Two AAA cells lie end to end in a steel handle tube that carries the battery's negative side. This part lines the tube.
- Cells: up to 10.5 mm across and 44.5 mm long each. They are pushed in from the open end and must drop out again easily.
- Tube bore: 13.0 mm, opening to 14 mm for a screw cap's thread over the last 9 mm.
- Free length: from the cap's inner end, taken as zero, to the holder of the end contact, 90.6 mm further in.
- Fixed in the tube once, for good.
- Worn cell jackets must not short to the tube.
- 20,000 a year.

This is a plain insulating tube, so it is cut from extruded PVC and needs no mould. The outside is 12.6 mm, which leaves 0.2 mm all round for adhesive in the 13 mm bore. A 0.9 mm wall gives a 10.8 mm bore, 0.3 mm over the largest cell, so cells slide out under their own weight.

At 89.8 mm long it fits the 90.6 mm room with 0.8 mm to spare for sawing and placing, and it shields nearly the full length of both cells. One end is countersunk to 12.3 mm. The cells come in through the wider threaded part of the tube, and without that funnel they would catch on the sleeve's square edge.

CAD program (FreeCAD, mm):

```python
"""Cell sleeve."""

import FreeCAD as App
import Part
from FreeCAD import Vector

SLEEVE_D = 12.6
SLEEVE_WALL = 0.9
SLEEVE_L = 89.8
SLEEVE_MOUTH = 12.3

r, bore, mouth = SLEEVE_D / 2, SLEEVE_D / 2 - SLEEVE_WALL, SLEEVE_MOUTH / 2

profile = Part.makePolygon([
    Vector(mouth, 0, 0),
    Vector(r, 0, 0),
    Vector(r, 0, SLEEVE_L),
    Vector(bore, 0, SLEEVE_L),
    Vector(bore, 0, mouth - bore),
    Vector(mouth, 0, 0),
])

result = Part.Face(profile).revolve(Vector(0, 0, 0), Vector(0, 0, 1), 360)
Part.show(result)
```
